- Carries the safety warning on the front cover of a sewage pump, where the operator opens it.
- Datum: the centre of a flat, painted iron pad, 92 by 52 mm.
- Two grooved drive screws hold it, 40 mm to each side and 20 mm above the datum. Their shanks are 2.5 mm across and 4 mm long, their heads 4.4 mm across, and their holes 4.5 mm deep.
- No load beyond wiping and hosing down.
- It must stay legible outdoors, in splashed sewage, for the pump's life.
- One per pump, 1,000 pumps a year.

Paint or a sticker would wear off under years of wiping and hosing, so the plate is 304 stainless sheet. At 0.5 mm thick it leaves 3.5 mm of each 4 mm shank in the iron.

The plate is 88 by 48 mm, which leaves 2 mm of pad showing all round and no edge hanging over to catch a glove. The corners have a 2 mm radius for the same reason.

The two holes are 3 mm across. That gives the 2.5 mm shanks some play for the drilled positions, and the 4.4 mm heads still cover them. Each hole keeps 2.5 mm of metal to the edges. Outline and holes are laser cut in one pass.

A blank plate would warn nobody, and printed letters would wear off as paint does, so the warning is etched 0.1 mm deep into the face. Under the word WARNING it tells the operator to stop and lock the drive, let the pump cool and release the pressure before opening. The letters are capitals over 3 mm high, and all of them stay clear of the screw heads.

The part in CadQuery (millimetres):

```python
"""Cover warning plate."""

import cadquery as cq

DRIVE_SCREW_D = 2.5
SHEET_CORNER = 2
SIGN_T = 0.5
COVER_SIGN = (88, 48)
COVER_SIGN_HOLES = [(-40, 20), (40, 20)]
ETCH_DEPTH = 0.1
LETTERING = [  # place up the plate, font size (capitals are about 0.7 of it), words
    (16, 10, "WARNING"),
    (5, 5, "BEFORE OPENING"),
    (-3, 5, "STOP AND LOCK THE DRIVE"),
    (-11, 5, "LET THE PUMP COOL"),
    (-19, 5, "RELEASE THE PRESSURE"),
]
size = COVER_SIGN
holes = COVER_SIGN_HOLES

plate = (
    cq.Workplane("XY")
    .rect(*size)
    .extrude(SIGN_T)
    .edges("|Z")
    .fillet(SHEET_CORNER)
)
plate = plate.cut(
    cq.Workplane("XY")
    .pushPoints(holes)
    .circle(DRIVE_SCREW_D / 2 + 0.25)
    .extrude(SIGN_T)
)

# The warning, etched into the face
for y, font_size, words in LETTERING:
    plate = plate.cut(
        cq.Workplane("XY", origin=(0, y, SIGN_T - ETCH_DEPTH))
        .text(words, font_size, SIGN_T)
    )

result = plate
```
